The last shaft of a welding robot carries the torch and lets its cable through.

Datum: the tool's seating face; distances run back into the wrist.
- Tool: spigot Ø55, through bore Ø45, six M4 threads 10 mm deep on a 64 mm circle, the first 30° from a 4 mm pin on the same circle.
- A fixed ring of 72.6 mm bore surrounds the shaft from 8 to 18 mm. With the joint at zero, the ring's zero dot lies 105° anticlockwise from the pin, seen from the tool.
- Crossed roller bearing 60 x 76 x 8 from 18 to 26 mm; its thin ring may not be stretched.
- Gear, bore Ø56, from 26 to 62 mm. It must hold 36 N m and clamp the bearing's inner ring. A loose gear ring turns slightly beside it, up to 66 mm.
- Lip seal 50 x 62 x 7 from 71 to 78 mm.
- The shaft ends 86 mm back. A plastic cable bush of 42 mm bore is pushed in from there, up to 8 mm from the datum; its Ø50 flange, 2 mm thick, lies on the shaft's end.
- 6 kg payload, with torch collisions. 1,000 a year.

The 45 mm bore and the seal's 50 mm leave a wall of 2.5 mm at the rear, and a lip runs on it. That asks for a strong steel with a ground surface: 42CrMo4, turned from tempered tube so the bore is mostly there already.

The diameters step up toward the tool, so seal, gear and bearing all go on from behind: 50 mm for the seal, 56.08 for the gear, 59.99 for the bearing, then a Ø65 shoulder. The bearing's ring slides on and is only clamped, between that shoulder and the gear's hub.

The gear is pressed on with 0.08 mm. Over its 36 mm that grips with about 500 N m, against 36 needed, so no key weakens the thin wall. The seat runs on to 67 mm for the loose ring.

The Ø72 flange turns inside the fixed ring with 0.3 mm all round. Its pin hole is reamed, and a drilled dot on the rim marks zero.

CAD program (build123d, mm):

```python
"""Output shaft of the last joint, J6. z runs from the wrist's centre toward the tool: the tool's seating face lies at z = 150, the shaft's rear end at z = 64."""

import math
from dataclasses import dataclass, replace
from build123d import *

FLANGE_OUT = 150
SLIDING = 0.01  # off the bearing's journal, so that its inner ring slides on
DOWEL_HEAD = {4: 5, 6: 8}  # a diamond pin's head, by its shank
ZERO_DOT = (3, 2.5)  # diameter, depth
PITCH = {3: 0.5, 4: 0.7, 5: 0.8, 6: 1, 8: 1.25, 10: 1.5, 12: 1.75}
TAP_DRILL = {3: 2.5, 4: 3.3, 5: 4.2, 6: 5, 8: 6.8, 10: 8.5, 12: 10.2}
CLEARANCE = {3: 3.4, 4: 4.5, 5: 5.5, 6: 6.6, 8: 9, 10: 11, 12: 13.5}
RIGHT = Vector(1, 0, 0)
BACK = Vector(0, 1, 0)
FRONT = Vector(0, -1, 0)


def facing(origin, way):
    """The place of a round piece whose own z points that way."""
    return Location(Plane(origin, x_dir=BACK if abs(way.X) > 0.5 else RIGHT, z_dir=way))


def spot(place, *point):
    return (place * Pos(*point)).position


def heading(place, way):
    return spot(place, *way) - place.position


def polar(radius, angle):
    return radius * math.cos(math.radians(angle)), radius * math.sin(math.radians(angle))


def ring_of(count, circle, start=0):
    return [polar(circle / 2, start + 360 * k / count) for k in range(count)]


def points_on(place, points, z=0):
    return tuple(spot(place, u, v, z) for u, v in points)


def chamfered(profile):
    """The corners of a turned section: (diameter, z) is sharp, (diameter, z, c) has a chamfer."""
    out = []
    for k, (d, z, *c) in enumerate(profile):
        for other in (profile[k - 1], profile[(k + 1) % len(profile)]) if c else ():
            share = c[0] / math.hypot((other[0] - d) / 2, other[1] - z)
            out.append((d + (other[0] - d) * share, z + (other[1] - z) * share))
        out += [] if c else [(d, z)]
    return out


def half_section(profile):
    return Face(Wire.make_polygon([(d / 2, 0, z) for d, z in chamfered(profile)]))


@dataclass(frozen=True, eq=False)
class Holes:
    """Like holes, entered against way: "drill" (through), "flat" (a counterbore), "tap" (blind), "tap through", "port" (a fine thread), "ream" or "blind"."""

    points: tuple
    way: Vector
    d: float
    depth: float
    kind: str = "drill"

    @property
    def drilled(self):
        return self.depth + {"tap": math.ceil(2.5 * PITCH.get(self.d, 1)), "ream": 1}.get(self.kind, 0)

    @property
    def drill(self):
        return TAP_DRILL[self.d] if self.kind.startswith("tap") else self.d - 0.2 * (self.kind == "ream")

    def moved(self, place):
        return replace(self, points=tuple(spot(place, *p) for p in self.points), way=heading(place, self.way))

    def within(self, place):
        return self.moved(place.inverse())

    def solids(self):
        core = [(self.drill, -self.depth), (self.drill, -self.drilled)] if self.drilled > self.depth else []
        section = [(0, 0), (self.d, 0), (self.d, -self.depth), *core, (0, -self.drilled)]
        one = Solid.revolve(half_section(section), 360, Axis.Z)
        return [one.moved(Location(Plane(p, z_dir=self.way))) for p in self.points]

    def threads(self):
        return [{"male": False, "d": self.d, "pitch": PITCH[self.d], "from": list(p), "to": list(p - self.way * self.depth)} for p in self.points]


@dataclass(frozen=True, eq=False)
class Screws:
    """A screwed joint: points on the mating face, the way to the heads, size, length and the thickness that is clamped."""

    points: tuple
    way: Vector
    size: int
    length: float
    grip: float

    @property
    def heads(self):
        return tuple(p + self.way * self.grip for p in self.points)

    @property
    def places(self):
        return [Location(Plane(p, z_dir=self.way)) for p in self.heads]

    @property
    def taps(self):
        return Holes(self.points, self.way, self.size, math.ceil(self.length - self.grip + 2 * PITCH[self.size]), "tap")

    def taps_through(self, thick):
        return Holes(self.points, self.way, self.size, thick, "tap through")

    @property
    def clears(self):
        return Holes(self.heads, self.way, CLEARANCE[self.size], self.grip)

    def clears_from_face(self, beyond=0):
        return Holes(self.points, -self.way, CLEARANCE[self.size], self.grip + beyond)

    def moved(self, place):
        return replace(self, points=tuple(spot(place, *p) for p in self.points), way=heading(place, self.way))


@dataclass(frozen=True, eq=False)
class Dowel:
    """A diamond pin across a mating face, half its length in each piece. Its round shank, d, is pressed into the piece on the side "pressed" of way, up to the shoulder.
    Its head is relieved toward the joint's pilot, so the pilot alone centres the two pieces and the pin only clocks them."""

    point: Vector
    way: Vector
    d: int
    length: int
    pilot: Vector
    pressed: int = -1

    @property
    def place(self):
        return Location(Plane(self.point, x_dir=self.point - self.pilot, z_dir=self.way * -self.pressed))

    def hole(self, side):
        return Holes((self.point,), self.way * -side, self.d if side == self.pressed else DOWEL_HEAD[self.d], self.length / 2 + 0.5, "ream")


def machine(*features):
    for feature in features:
        add(feature.solids(), mode=Mode.SUBTRACT)


def zero_mark(point, way):
    """One of two drilled dots, one on each link, that line up at a joint's zero. They fix the motor's turn; its encoder gives the rest."""
    return Holes((Vector(point),), way, *ZERO_DOT, "blind")


RA6008 = (60, 76, 8)
WRIST_SEAL = (50, 62, 7)
RING_TOP = 63
J6_AXIS = facing((0, 0, 0), FRONT)
GEAR_SEAT = 56
J6_BEARING_AT = 124
J6_BEARING_END = J6_BEARING_AT + RA6008[2]
GEAR_JOURNAL, J6_JOURNAL = GEAR_SEAT + 0.08, RA6008[0] - SLIDING  # both faces of the gear's press fit are ground to IT6; the thin bearing is only clamped, g5 and H7
J6_ZERO = Rot(0, 0, 105)  # the way that J6's two dots face
TOOL_BORE, TOOL_SPIGOT = 45, 55  # the welding torch flange: 45 bore, 55 spigot, six M4
CABLE_BUSH = (42, 50, 2, 80)  # bore, flange, its thickness, length: it leaves the bore's mouth free for a tool's pilot
SHAFT_TOP, GEAR_JOURNAL_AT = RING_TOP - 1 + CABLE_BUSH[2], 83
OUTPUT_SHAFT_SECTION = [(TOOL_BORE, SHAFT_TOP, 0.5), (WRIST_SEAL[0], SHAFT_TOP, 0.8), (WRIST_SEAL[0], GEAR_JOURNAL_AT), (GEAR_JOURNAL, GEAR_JOURNAL_AT, 0.5), (GEAR_JOURNAL, J6_BEARING_AT + 0.3),
                        (J6_JOURNAL, J6_BEARING_AT + 0.3, 0.3), (J6_JOURNAL, J6_BEARING_END), (65, J6_BEARING_END),
                        (65, J6_BEARING_END + 1), (72, J6_BEARING_END + 1, 0.5), (72, FLANGE_OUT, 0.5), (TOOL_SPIGOT - 0.02, FLANGE_OUT), (TOOL_SPIGOT - 0.02, FLANGE_OUT + 3, 0.5), (TOOL_BORE, FLANGE_OUT + 3, 0.5)]
TOOL_SCREWS = Screws(points_on(J6_AXIS, ring_of(6, 64, 30), FLANGE_OUT), FRONT, 4, 16, 8)
TOOL_DOWEL = Dowel(spot(J6_AXIS, 32, 0, FLANGE_OUT), FRONT, 4, 10, FRONT * FLANGE_OUT)


def turned(section, *features):
    with BuildPart() as piece:
        revolve(half_section(section), Axis.Z)
        machine(*features)
    return piece.part


OUTPUT_SHAFT_CUTS = [TOOL_SCREWS.taps.within(J6_AXIS), TOOL_DOWEL.hole(-1).within(J6_AXIS)]
OUTPUT_SHAFT_MARK = zero_mark((36, 0, FLANGE_OUT - 4), RIGHT).moved(J6_ZERO)

result = turned(OUTPUT_SHAFT_SECTION, *OUTPUT_SHAFT_CUTS, OUTPUT_SHAFT_MARK)
```
